A bed of rollers rests on passing sacks and flattens them by its own weight, about 70 kg in all; this part is the bed's near side. From its middle and the idlers' axis, three idlers are held by an M8 screw each at -85, 85 and 255 mm. A 165 mm drum motor at -255 mm lies 15 mm lower and has two M8 threads, 14 mm above and below its centre, that also take its torque of up to 26 N m. This side hangs on two upright rods at -255 and 255 mm, 32 mm outward from the rollers' end plane, and must slide up 40 mm on their 22 mm sleeves. Posts leave room from -395 to 525 mm. One a cell, so twelve a year.

Weight is useful here, so thick-walled stock beats folded sheet. A rolled steel channel of 140 by 60 mm with a 7 mm web (UPN 140), in S235, brings 11 kg of the bed's 70. It is sawn to 680 mm, just enough to cover the drum at one end, and drilled in a jig. Its flanges are tapered, about 10 mm thick halfway out and 11 mm where the rods' washers would bear, but the rods' sleeves are cut for 7 mm: left as rolled, the bed would rise only 36 of its 40 mm. So the upper flange is also milled flat from inside, down to 7 mm and 40 mm wide round each rod's hole.

The upright web faces the rollers and takes their screws in 9 mm holes: one for each idler at mid-height, and two, 28 mm apart, for the drum. Two are needed because a single screw would let the drum's axle turn. At 26 N m, even if this end took it all, each would see about 930 N.

The flanges point outward. The upper one has two 23 mm holes, 32 mm from the web, that slide on the rods' sleeves with 1 mm of play, so the bed can tilt slightly as a sack enters. The open side leaves room for a spanner.

CAD program (FreeCAD, mm):

```python
"""Flattener channel. y is up, and the web's roller side is at x = 0.
z runs against the brief's positions, which count to the right as seen from the open side."""

import FreeCAD as App
import Part
from FreeCAD import Vector

CLEAR = {4: 4.5, 5: 5.5, 6: 6.6, 8: 9, 10: 11, 12: 13.5, 16: 17.5, 20: 22}
FLAT_L = 680
FLAT_ROLLERS = (-85, 85, 255)
FLAT_DRUM_X = -255
FLAT_DRUM_DROP = 15
FLAT_AXLE_SCREWS = (-14, 14)
FLOAT_SLEEVE_D = 22
FLAT_W = 60
FLAT_H = 140
FLAT_T = 7  # the web, and the upper flange where it is milled
FLANGE_T, FLANGE_SLOPE, ROOT_R, TOE_R = 10, 0.08, 10, 5  # UPN 140 as rolled; the thickness is halfway out
MILLED_D = 40  # round each rod's hole, for a 30 mm washer
HANGER_IN = 28
HANGER_XS = (FLAT_DRUM_X, FLAT_ROLLERS[-1])
X, Y, Z = Vector(1, 0, 0), Vector(0, 1, 0), Vector(0, 0, 1)


def drilled(shape, d, depth, places, direction):
    """Holes from each place along the direction; at a thread's size they are tapped."""
    for place in places:
        shape = shape.cut(Part.makeCylinder(d / 2, depth, Vector(*place), direction))
    return shape


def channel(w, h, wall, length):
    """Rolled channel, its flanges tapered on the inside."""
    root = h / 2 - FLANGE_T - FLANGE_SLOPE * (w / 2 - wall)
    toe = h / 2 - FLANGE_T + FLANGE_SLOPE * w / 2
    points = [(0, -h / 2), (w, -h / 2), (w, -toe), (wall, -root),
              (wall, root), (w, toe), (w, h / 2), (0, h / 2)]
    points = [Vector(x, y, -length / 2) for x, y in points]
    s = Part.Face(Part.makePolygon(points + points[:1])).extrude(Z * length)

    def lengthwise(x):
        """The inner edges along z at this x."""
        return [e for e in s.Edges
                if abs(e.CenterOfMass.x - x) < 0.01
                and abs(e.CenterOfMass.y) < h / 2 - 1
                and abs(e.CenterOfMass.z) < 0.01]

    s = s.makeFillet(ROOT_R, lengthwise(wall))
    s = s.makeFillet(TOE_R, lengthwise(w))
    return s


way = -1

p = channel(FLAT_W, FLAT_H, FLAT_T, FLAT_L)
p = drilled(p, CLEAR[8], FLAT_T, [(0, 0, way * x) for x in FLAT_ROLLERS], X)
p = drilled(p, CLEAR[8], FLAT_T, [(0, y - FLAT_DRUM_DROP, way * FLAT_DRUM_X) for y in FLAT_AXLE_SCREWS], X)
p = drilled(p, FLOAT_SLEEVE_D + 1, 2 * FLAT_T, [(FLAT_W - HANGER_IN, FLAT_H / 2, way * x) for x in HANGER_XS], -Y)
p = drilled(p, MILLED_D, FLAT_T, [(FLAT_W - HANGER_IN, FLAT_H / 2 - FLAT_T, way * x) for x in HANGER_XS], -Y)  # milled from inside

result = p
Part.show(result)
```
